Guests take their plates from this surface, so it is the part they touch most. It is the dish of a robot's uppermost tray, carrying 10 kg, and should keep plates from sliding off at 1.3 m/s² of braking. Staff must be able to wipe crumbs off it without lifting them over an edge.

Beneath lies a closed pan with 109 mm corners, whose rim measures 503.6 × 429.6 mm at its top, 12.5 mm above its own underside. Two metal rails at y = ±150, 420 mm long and 20 wide, end flush with that rim and support the dish. So do the pan's ribs, 1.2 mm thick and as high as the rails: they run across between the rails at x = 0, ±60, ±120 and ±180, and one runs lengthwise at y = 0. Screws of 3.5 mm come up through the pan's floor, 2.5 mm thick, at (±150, ±125). The pillars beside the tray leave 448 mm of width. Hot plates, sauces, detergent. We build 3,000 robots a year with one each.

One moulded piece holds surface, lips and drip edge, so there is no joint for sauce to enter. The material is PC-ABS, 2.5 mm thick; the rails and the pan's ribs beneath carry the weight.

The outline is 510 × 436 mm, which leaves 6 mm to each pillar. Lips 10 mm high run along the four sides and round the corners, and stop plates that slide against them. They leave one opening in the middle of each corner, 40 mm wide at the surface and 50 mm at the lips' top. Crumbs can be wiped straight out there. So can a large spill run out, which I accept. A plate must not leave there: braking at 1.3 m/s² takes a friction of 0.13, and a greasy or wet plate may have less. If the lips ended before the corners, a plate whose foot is under about 115 mm wide could slide straight out beside the front lip. Through 40 mm no plate's foot passes, though a shot glass may.

The edge continues 6.5 mm below the surface and hangs round the pan's rim with about 1 mm of room. Liquid that leaves at a corner drips from this edge and misses the seam. The surface is smooth. Four bosses reach down to the pan's floor and take thread-forming screws from below, so no fastener shows.

CAD program (CadQuery, mm):

```python
"""Top tray."""

import math
import cadquery as cq

CORNERS = ((-1, -1), (-1, 1), (1, -1), (1, 1))
WALL = 2.5
DRAFT = math.tan(math.radians(1))
WIDE_TRAY = (510, 436, 112)
TRAY_H, LIP_H, LIP_GAP = 15, 10, 40  # the lips leave LIP_GAP open in the middle of each corner: crumbs pass, a plate's foot doesn't
DRIP_Z = 8.5
PAN_H = TRAY_H - WALL
RAIL = (420, 20, 10)
TOP_SCREWS = [(150 * i, 125 * j) for i, j in CORNERS]


def blend(size, *levels):
    """A ruled solid through (z, inset) outlines of the tray."""
    outlines = [tray_outline(size, inset).moved(cq.Location((0, 0, z))) for z, inset in levels]
    return cq.Workplane("XY").placeSketch(*outlines).loft(ruled=True)


def pegs(points, length, d, end_d):
    """Upright cones from z = WALL that end at end_d."""
    cone = cq.Solid.makeCone(d / 2, end_d / 2, length)
    return (
        cq.Workplane("XY", origin=(0, 0, WALL))
        .pushPoints(points)
        .eachpoint(lambda loc: cone.moved(loc), True)
    )


def bosses(points, length, screw):
    return pegs(points, length, 2.2 * screw, 2.2 * screw + 1.2 * DRAFT * length)


def pilots(points, length, screw):
    """The cored holes for thread-forming screws."""
    return pegs(points, length, 0.8 * screw, 0.8 * screw - 1.1 * DRAFT * length)


def tray_outline(size, inset):
    return (
        cq.Sketch()
        .rect(size[0] - 2 * inset, size[1] - 2 * inset)
        .vertices()
        .fillet(size[2] - inset)
    )


def lip_gap(size, i, j):
    """What is taken from the rim in the middle of a corner, between the lips; it widens upward."""
    centre = (i * (size[0] / 2 - size[2]), j * (size[1] / 2 - size[2]), 0)
    low, high = LIP_GAP / 2, (LIP_GAP + LIP_H + 3) / 2
    return (
        cq.Workplane(cq.Plane(origin=centre, xDir=(-j, i, 0), normal=(i, j, 0)))  # at the arc's centre, facing outward
        .workplane(offset=size[2] - LIP_GAP / 2)
        .polyline([(-low, TRAY_H), (low, TRAY_H), (high, TRAY_H + LIP_H + 3), (-high, TRAY_H + LIP_H + 3)])
        .close()
        .extrude(LIP_GAP)
    )


size = WIDE_TRAY

rim = (
    blend(size, (DRIP_Z, 0), (TRAY_H + LIP_H, 0.4))
    .cut(blend(size, (DRIP_Z, 2.2), (PAN_H + 0.5, 2.4), (PAN_H + 1, 3.1), (TRAY_H + LIP_H, 2.8)))
    .faces(">Z")
    .edges()
    .fillet(1)
)
for i, j in CORNERS:
    rim = rim.cut(lip_gap(size, i, j))

top = (
    cq.Workplane("XY", origin=(0, 0, PAN_H))
    .placeSketch(tray_outline(size, 2))
    .extrude(TRAY_H - PAN_H)
    .union(rim)
    .union(bosses(TOP_SCREWS, RAIL[2] + 0.5, 3.5))
    .cut(pilots(TOP_SCREWS, RAIL[2], 3.5))
)

result = top
```
